Please cover the outer side of a robot's column, so that the leads climbing it are hidden and safe. 200 a year, indoors.

Datum: bench top z = 0, machine centre x = y = 0, y negative outward.
- Column: 117 mm wide about x = 0, outer face y = -357, mid-plane y = -349.5. M4 threads in both edges at z = 190, 365, 540.
- Base plate: side face y = -368.5, top z = 32, M4 threads at x = ±48, z = 26.
- Side covers: end at x = ±60.5, outer face y = -370.
- Bridge: underside z = 551.
- Screen arm: foot bears on the outside; M6 bolts at x = -40, z = 380 and 531, on spacers ending at y = -368.5.
- Customer's M5 screws: x = ±44, eleven each, z = 188 to 288 at 10 mm pitch, in threads 9 mm deep in the column's outer face.
- Leads: up to 7 mm thick inside; five of 5 mm leave side by side at x = 5, z = 540.

A channel folded from one 1.5 mm steel sheet goes round the column: 120 mm wide, with 26 mm flanges that reach past the edge threads. Its face lies at y = -370, flush with the side covers. That leaves 11.5 mm in front of the column, enough for 7 mm leads.

The flanges stop at z = 32.5, just above the base plate. Only the face runs on down to z = 20, 113 mm wide, and is screwed to the plate's side.

The arm's bolts pass 6.6 mm holes and the spacers back the sheet there, so it is not crushed. Nothing backs the sheet at the 22 bracket holes: it stands 11.5 mm off the column, and a bracket screwed tight would dent it. So these holes are 8.5 mm, and a steel sleeve, 8 mm outside, 5.3 mm inside and 13.5 mm long, goes round each screw and bears the bracket on the column. With powder on both sides of the sheet, the cover's face lies 13.16 mm off the column, so the sleeve stands 0.34 mm proud and keeps the bracket off the sheet. The 22 sleeves are packed with the robot. With 0.08 mm of powder all round, the holes still measure 8.34 mm, and 1.5 mm of sheet is left between them. A notch in the top edge, 42 mm wide and 24 mm deep, lets the five leads out with room for an edge grommet. The cover is laser-cut, folded and powder coated. Inside it is 117 mm wide, just like the column, so some 0.08 mm of powder on each flange makes it 0.16 mm too tight to slip on. A wider cover would eat into the 0.5 mm gaps to the side covers, so the column's designer is asked to mill the column to 116.6 mm instead, which leaves 0.12 mm a side. Until that is done, the coated cover does not go on.

The part in CadQuery (millimetres):

```python
"""Right column cover."""

import cadquery as cq


def pm(half, middle=0):
    return (middle - half, middle + half)


def grid(us, vs):
    return [(u, v) for u in us for v in vs]


def row(middle, pitch, count):
    return [middle + pitch * (k - (count - 1) / 2) for k in range(count)]


CLEAR = {3: 3.4, 4: 4.5, 5: 5.5, 6: 6.6, 8: 9.0}
T = 1.5  # all covers
BEND_R = 1.5
BEND = T + BEND_R  # outside radius of a fold
SEAM = 0.5
FOOT_H = 20
HALF_W = 370
INNER_W = HALF_W - T
BASE_T = 12
BASE_TOP = FOOT_H + BASE_T
SKIRT_Z = FOOT_H + BASE_T / 2  # the covers' lowest screws
COLUMN_HALF, COLUMN_IN, COLUMN_T, COLUMN_TOP = 60, 342, 15, 551
COLUMN_Y = COLUMN_IN + COLUMN_T / 2
COLUMN_RETURN = 26  # depth of the cover's flanges
COLUMN_FOOT_SCREWS = pm(48)
COLUMN_COVER_Z = row(365, 175, 3)
MOUNT_HOLES = grid(pm(44), row(238, 10, 11))
BUNDLE_NOTCH_X, BUNDLE_NOTCH, BUNDLE_NOTCH_R = 8, (42, 48), 4  # its lower half lies in the cover
ARM_BOLTS = grid([-40], (380, 531))


def drill(points, d):
    """Cutters through the front sheet, at points given in x and z."""
    return cq.Workplane("XZ", origin=(0, -INNER_W, 0)).pushPoints(points).circle(d / 2).extrude(T)


bottom = BASE_TOP + SEAM
height = COLUMN_TOP - bottom

# folded sheet: front and two flanges
inside = (
    cq.Workplane("XY", origin=(0, -INNER_W, bottom))
    .box(2 * (COLUMN_HALF - T), COLUMN_RETURN - T, height, centered=(True, False, False))
    .edges("|Z and <Y")
    .fillet(BEND_R)
)
cover = (
    cq.Workplane("XY", origin=(0, -HALF_W, bottom))
    .box(2 * COLUMN_HALF, COLUMN_RETURN, height, centered=(True, False, False))
    .edges("|Z and <Y")
    .fillet(BEND)
    .cut(inside)
)

# skirt in front of the base
skirt = cq.Workplane("XY", origin=(0, -HALF_W, FOOT_H)).box(
    2 * (COLUMN_HALF - BEND - SEAM), T, bottom - FOOT_H, centered=(True, False, False)
)
cover = cover.union(skirt)

cover = cover.cut(drill(MOUNT_HOLES, 8.5))  # an 8 mm sleeve round each screw bears the bracket on the column
cover = cover.cut(drill(grid(COLUMN_FOOT_SCREWS, [SKIRT_Z]), CLEAR[4]))

# screws through both flanges
flange_holes = (
    cq.Workplane("YZ")
    .pushPoints(grid([-COLUMN_Y], COLUMN_COVER_Z))
    .circle(CLEAR[4] / 2)
    .extrude(COLUMN_HALF + 1, both=True)
)
cover = cover.cut(flange_holes)

cover = cover.cut(drill(ARM_BOLTS, CLEAR[6]))

notch = (
    cq.Workplane("XY", origin=(BUNDLE_NOTCH_X, -HALF_W, COLUMN_TOP))
    .box(BUNDLE_NOTCH[0], T, BUNDLE_NOTCH[1], centered=(True, False, True))
    .edges("|Y")
    .fillet(BUNDLE_NOTCH_R)
)
cover = cover.cut(notch)

result = cover
```
